When the ram of our 20 t press is pumped to the end of its stroke, it lands on a guide ring in the barrel's mouth. The collar below has to hold that ring in, against the full 196 kN. Please design it.

Heights are from the barrel's lower end face, up being positive. The guide ring is 61 mm across, and its lower face is level with the datum. The barrel has an M75 x 1.5 outside thread from 1 to 14.8 mm and a 78 mm shoulder at 18.5 mm. The 48 mm ram slides through the collar, and a wiper of 48 x 56 x 4 mm must sit there to keep grit out. The press's tool nose, 52 mm wide, comes up to -49 mm.

Users' hands work close by. The collar comes off for seal changes, with a hand tool. Rooms are damp and dusty. We build 1,500 presses a year, with one collar each.

The worst case is the ram on its stop: 196 kN pushes the guide ring down onto the collar's floor. I make the floor 17 mm thick, so the shear round the ring is 196 kN / (π x 61 x 17 mm) = 60 MPa. The force then runs up the threaded skirt. With 90 mm outside and 75.5 mm at the thread's relief, that carries 196 kN / 1,885 mm² = 104 MPa. 42CrMo4 takes both with room to spare.

The skirt is 18 mm high and ends 0.5 mm short of the barrel's shoulder, so the floor seats on the barrel's end first.

The 48.6 mm bore stands clear of the ram, which runs in the guide ring above. The wiper has a groove 56 mm in diameter and 4.15 mm wide near the lower face. Bore, groove and thread are turned in one chucking, which keeps the wiper central on the ram.

The outer edges have 1.5 mm chamfers for the hands nearby. A 6 mm hole in the side takes a pin spanner. The outside is coated against damp.

The part in build123d (millimetres):

```python
"""Collar. Bears the whole force when the ram is pumped to the end of its stroke."""

import math
from collections import namedtuple
from build123d import *

UP = (Align.CENTER, Align.CENTER, Align.MIN)
NY = (0, -1, 0)
Groove = namedtuple("Groove", "root width corner", defaults=[0])
COLLAR_D, COLLAR_FLOOR, COLLAR_THREAD_L, COLLAR_EDGE = 90, 17, 18, 1.5
COLLAR_THREAD = 75
THREAD_RELIEF = 3.15
WIPER_GROOVE, WIPER_TOP = Groove(56, 4.15), 6 - COLLAR_FLOOR  # wiper 48 x 56 x 4
RAM_D = 48
SPANNER_HOLE_D = 6
SPANNER_HOLE_L = 5


def outline(corners, mode=Mode.ADD):
    """A polygon in the open sketch, whichever way round its corners are listed."""
    area = sum(a[0] * b[1] - b[0] * a[1] for a, b in zip(corners, [*corners[1:], corners[0]]))
    Polygon(*(corners if area > 0 else corners[::-1]), align=None, mode=mode)


def corners_at(sketch, places):
    return [v for v in sketch.vertices() if any(math.dist((v.X, v.Y), p) < 0.01 for p in places)]


def turned(steps):
    """The half section of a piece turned about z, from (diameter, z) corners; a third number is that corner's radius."""
    with BuildSketch(Plane.XZ, mode=Mode.PRIVATE) as section:
        outline([(d / 2, z) for d, z, *r in steps])
        for d, z, r in (corner for corner in steps if len(corner) == 3):
            fillet(corners_at(section, [(d / 2, z)]), r)
    return section.sketch


def cut_groove(groove, d, z, align=Align.MIN):
    """A square groove in that diameter of the open part; z is its lower flank, or what align says."""
    with BuildSketch(Plane.XZ, mode=Mode.PRIVATE) as section:
        with Locations((groove.root / 2, z)):
            Rectangle(abs(d - groove.root) / 2, groove.width, align=(Align.MIN if d > groove.root else Align.MAX, align))
        if groove.corner:
            fillet(section.vertices().group_by(Axis.X)[0 if d > groove.root else -1], groove.corner)
    revolve(section.sketch, Axis.Z, mode=Mode.SUBTRACT)


def drill(at, along, d, depth, point=True):
    """A drilled hole in the open part; without its point it is flat-bottomed."""
    with Locations(Plane(at, z_dir=along)):
        Cylinder(d / 2, depth, align=UP, mode=Mode.SUBTRACT)
        if point:
            with Locations((0, 0, depth)):
                Cone(d / 2, 0, 0.3 * d, align=UP, mode=Mode.SUBTRACT)


bore = RAM_D + 0.6
with BuildPart() as collar:
    revolve(turned([(bore, -COLLAR_FLOOR), (COLLAR_D, -COLLAR_FLOOR), (COLLAR_D, COLLAR_THREAD_L), (COLLAR_THREAD, COLLAR_THREAD_L), (COLLAR_THREAD, 0), (bore, 0)]), Axis.Z)
    chamfer(collar.edges().filter_by(GeomType.CIRCLE).group_by(SortBy.RADIUS)[-1], COLLAR_EDGE)
    cut_groove(Groove(COLLAR_THREAD + 0.5, THREAD_RELIEF), COLLAR_THREAD, 0)
    cut_groove(WIPER_GROOVE, bore, WIPER_TOP, Align.MAX)
    drill((0, COLLAR_D / 2, -COLLAR_FLOOR / 2), NY, SPANNER_HOLE_D, SPANNER_HOLE_L)  # for a pin spanner

result = collar.part
```
